Hang a 4.1 kg gearmotor, 215 mm long, under the head end of a conveyor. Datum is the head roller's axis in the rail's outer face, x outward past the end, y up. The motor's axis is at (-131, -109), and its face lies in the datum plane with the body inward: four M6 threads on a 104 mm circle, at 45° to x and y, 12 mm shaft. A toothed belt joins it to the roller's 12 mm shaft and needs ±3 mm of tensioning. It runs on 38 mm pulleys, its middle 26 mm outside the datum plane, and the motor gives 7 Nm at its peak. The end block has M4 threads at (±22, ±18) and an open 32 mm bearing seat that must be closed. The rail takes M6 screws at (-102, 20), (-157, 20) and (-157, -20). A belt cover needs two M4 threads on the line between the shafts, 45 and 90 from the datum. Wet hall, 60 yearly.

One flat plate can carry the motor, close the bearing seat and hold both shafts at the right distance, so I cut it by laser from 6 mm 6061. It is 223 x 201 mm, with the lower outer corner cut off at a slant.

The hole round the roller shaft is 23 mm: free of the shaft, yet smaller than the 32 mm bearing, which it keeps in. The motor's screws sit in slots 7 mm wide with 6 mm of travel. They point along the line between the shafts, so sliding the motor tensions the belt without skewing it.

The motor's weight acts about 107 mm behind the plate and tips it with 4.3 Nm. The belt tips it the same way: at 7 Nm it pulls the pulley with 370 N, or about 500 N with its pretension, 23 mm outside the plate's middle. The upward part of that, 320 N, adds 7.4 Nm. Below the rail, where the plate is about 208 mm wide, the 11.7 Nm make under 10 MPa and a lean of about 0.2°, within the 0.25° that a toothed belt is commonly allowed. The 6 mm also gives the cover's M4 screws a full thread, tapped after cutting.

The model, in CadQuery:

```python
"""Motor plate."""

import math
import cadquery as cq

CLEAR = {3: 3.4, 4: 4.5, 5: 5.5, 6: 6.6, 8: 9, 10: 11, 16: 17.5}  # ISO 273 medium
PROFILE = 40
BELT_Z = 750
TRACK_X, TAKE_UP = (-540, 1336), 16  # the tail roller stands off the rails on screws: 8 in and 16 out, 1.2% of the centres
BLOCK_L = 52
CAP_SCREWS = (44, 36)
CAP_BORE = 27
ROLLER_X = (TRACK_X[0] - BLOCK_L, TRACK_X[1] + TAKE_UP + BLOCK_L)
GEARMOTOR_AT = (-461, 641)
GEARMOTOR_CIRCLE = 104
MOTOR_PLATE_T = 6
MOTOR_SLOT = 6
MOTOR_PLATE_SCREWS = ((-490, BELT_Z + PROFILE / 2), (-435, BELT_Z + PROFILE / 2), (-435, BELT_Z - PROFILE / 2))
BELT_GUARD_POSTS = (45, 90)


def ring(circle, count, start=0, center=(0, 0)):
    angles = [math.radians(start + 360 * k / count) for k in range(count)]
    return [(center[0] + circle / 2 * math.cos(a), center[1] + circle / 2 * math.sin(a)) for a in angles]


def drive_side(x, z):
    return (ROLLER_X[0] - x, z - BELT_Z)


GEARMOTOR_XY = drive_side(*GEARMOTOR_AT)
GEARMOTOR_SCREWS = ring(GEARMOTOR_CIRCLE, 4, 45, GEARMOTOR_XY)
DRIVE_ANGLE = math.degrees(math.atan2(GEARMOTOR_XY[1], GEARMOTOR_XY[0]))
GUARD_POSTS = [
    (s * math.cos(math.radians(DRIVE_ANGLE)), s * math.sin(math.radians(DRIVE_ANGLE))) for s in BELT_GUARD_POSTS
]


def make_motor_plate():
    x0, y0, x1 = GEARMOTOR_XY[0] - 52, GEARMOTOR_XY[1] - 52, PROFILE
    corners = [(x0, y0), (GEARMOTOR_XY[0] + 56, y0), (x1, -PROFILE / 2 - 2), (x1, PROFILE), (x0, PROFILE)]
    plate = (
        cq.Workplane("XY")
        .polyline(corners)
        .close()
        .extrude(MOTOR_PLATE_T)
        .edges("|Z and (<X or <Y)")
        .fillet(8)
        .edges("|Z and >X")
        .fillet(30)
    )
    return (
        plate.faces(">Z")
        .workplane(origin=(0, 0, 0))
        .pushPoints([(0, 0)])
        .hole(CAP_BORE - 4)
        .pushPoints([GEARMOTOR_XY])
        .hole(20)
        .rarray(*CAP_SCREWS, 2, 2)
        .hole(CLEAR[4] + 0.5)
        .pushPoints([drive_side(*p) for p in MOTOR_PLATE_SCREWS])
        .hole(7)
        .pushPoints(GUARD_POSTS)
        .hole(4)
        .pushPoints(GEARMOTOR_SCREWS)
        .slot2D(MOTOR_SLOT + 7, 7, DRIVE_ANGLE)
        .cutThruAll()
    )


result = make_motor_plate()
```
